An oil-immersed vane pump needs the 40 mm long chamber of its second stage, in which a 119.95 mm rotor turns at 492 rpm with 0.025 mm to spare at the top, while its vanes reach 80 mm below the shaft's axis. From that axis (across, up), seen from the rear, gas enters through an 11 mm hole in the front plate at (−46, 56) mm and leaves under a rubber flap on a level seat 85 mm up, whose 14 mm port centres 26 mm across, with M5 screws at −6 mm, 8 mm either side of mid-length. M10 bolts pass at (±65, 58) and (0, −93) mm, M6 cap screws at (±71, 41) with their heads below the rear face, and 6 mm dowels enter both ends at (±74, 24); the whole slides through an opening 172 mm wide, and 600 are built yearly.

From 60 mm above the shaft to 80 mm below it makes a 140 mm bore, centred 10 mm under the axis. I cast the ring flat in sand, in iron, with 1° of draft along its length. The bore is honed for the vanes and the ends are ground. The dowel holes are reamed last, in a jig that locates on the finished bore, because the 0.025 mm gap depends on their distance from it.

At the front face the wall is 14 mm thick round the lower half, which makes the ring 168 mm wide and leaves 2 mm a side in the opening. A lug of 12 mm radius takes the lowest bolt.

Gas enters a 20 mm pocket, 20 mm deep, in the front face. Its centre lies 76 mm from the bore's axis, so the bore cuts 4 mm into it and opens it. The outlet is drilled 38 mm down from the milled deck and meets the bore after about 30 mm. Counterbores 7 mm deep sink the 6 mm screw heads.

The model, in OpenSCAD:

```openscad
// Second stator.

$fn = 96;
eps = 0.01;

CORE_5 = 4.2;  // tap drill
PITCH_5 = 0.8;
CLEAR_6 = 6.6;
CLEAR_10 = 11;
DRILL_POINT = 118;
DRAFT = 1;
CAST_STOCK = 3;
BORE = 140;
OFFSET = 10;
STAGE_2 = 40;
STATOR_R = 84;
STATOR_TOP = 85;
STATOR_CORNER = 8;
LUG_R = 12;
LUG_FILLET = 6;
TIE_BOLTS = [[-65, 58], [65, 58], [0, -93]];
DOWELS = [[-74, 24], [74, 24]];
DOWEL_D = 6;
DOWEL_L = 16;
DOWEL_ROOM = DOWEL_L / 2 + 1;
STATOR_SCREWS = [[-71, 41], [71, 41]];
STATOR_SCREW_SEAT = 11;
STATOR_SCREW_SUNK = 7;
TRANSFER_ANGLE = 35;
PORT_R = 76;
PORT_D = 20;
PORT_DEEP = 20;
EXHAUST_D = 14;
EXHAUST_Y = 26;
EXHAUST_2 = STAGE_2 / 2;
EXHAUST_DEEP = 38;
FLAP_SCREWS = [[-8, -6], [8, -6]];
FLAP_THREAD = 10;

function polar(r, angle, centre = [0, 0]) = centre + r * [cos(angle), sin(angle)];

// What draft takes off a cast wall of that height.
function lean(height) = height * tan(DRAFT);

// Holes down from z = 0.
module drill(places, d, depth)
    for (p = places)
        translate([p[0], p[1], -depth])
            cylinder(d = d, h = depth + eps);

// Holes that end in the drill's point.
module blind(places, d, depth) {
    tip = depth + d / 2 / tan(DRILL_POINT / 2);
    for (p = places)
        translate([p[0], p[1], 0])
            rotate_extrude()
                polygon([[0, -tip], [d / 2, -depth], [d / 2, eps], [0, eps]]);
}

// Blind tapped M5 holes, drilled three pitches deeper.
module tap_m5(places, depth) {
    drill(places, 5, depth);
    blind(places, CORE_5, depth + 3 * PITCH_5);
}

// Round below about the stator's bore, square above; the sides lean inward.
module shield(inset = 0) {
    top = STATOR_TOP + CAST_STOCK;
    shoulder = STATOR_R - lean(top + OFFSET);
    offset(r = STATOR_CORNER - inset)
        offset(delta = -STATOR_CORNER)
            polygon(concat(
                [for (a = [180 : 1.5 : 360]) polar(STATOR_R, a, [0, -OFFSET])],
                [[shoulder, top], [-shoulder, top]]
            ));
}

// The lug for the lowest tie bolt, blended into the round of the casting.
module lug(length) {
    bolt = TIE_BOLTS[2];
    centre = [0, -OFFSET];
    span = norm(bolt - centre);
    reach = STATOR_R + LUG_FILLET;
    angle = acos((reach * reach + span * span - pow(LUG_R + LUG_FILLET, 2)) / (2 * reach * span));
    blends = [for (s = [-1, 1]) polar(reach, -90 + s * angle, centre)];

    translate([bolt[0], bolt[1], 0])
        cylinder(r1 = LUG_R, r2 = LUG_R - lean(length), h = length);
    difference() {
        linear_extrude(length)
            polygon([centre, blends[0], bolt, blends[1]]);
        for (p = blends)
            translate([p[0], p[1], -eps])
                cylinder(r1 = LUG_FILLET - lean(eps), r2 = LUG_FILLET + lean(length + eps),
                         h = length + 2 * eps);
    }
}

// A stator's top: (along the shaft, across it).
module on_deck()
    translate([0, STATOR_TOP, 0])
        rotate([-90, -90, 0])
            children();

// A casting of the pumping unit with its deck milled; it tapers along the shaft.
module make_block(length)
    difference() {
        union() {
            hull() {
                linear_extrude(eps) shield();
                translate([0, 0, length - eps])
                    linear_extrude(eps) shield(lean(length));
            }
            lug(length);
        }
        translate([-STATOR_R - 1, STATOR_TOP, -1])
            cube([2 * STATOR_R + 2, CAST_STOCK + 1, length + 2]);
    }

difference() {
    make_block(STAGE_2);

    translate([0, -OFFSET, -eps])
        cylinder(d = BORE, h = STAGE_2 + 2 * eps, $fn = 240);  // honed

    translate([0, 0, STAGE_2]) blind(DOWELS, DOWEL_D, DOWEL_ROOM);
    mirror([0, 0, 1]) blind(DOWELS, DOWEL_D, DOWEL_ROOM);

    on_deck() {
        drill([[EXHAUST_2, EXHAUST_Y]], EXHAUST_D, EXHAUST_DEEP);
        tap_m5([for (p = FLAP_SCREWS) p + [EXHAUST_2, 0]], FLAP_THREAD);
    }

    // the bore cuts this port open
    mirror([0, 0, 1])
        blind([polar(PORT_R, 90 + TRANSFER_ANGLE, [0, -OFFSET])], PORT_D, PORT_DEEP);

    translate([0, 0, STAGE_2]) {
        drill(TIE_BOLTS, CLEAR_10, STAGE_2 + eps);
        drill(STATOR_SCREWS, CLEAR_6, STAGE_2 + eps);
        drill(STATOR_SCREWS, STATOR_SCREW_SEAT, STATOR_SCREW_SUNK);
    }
}
```
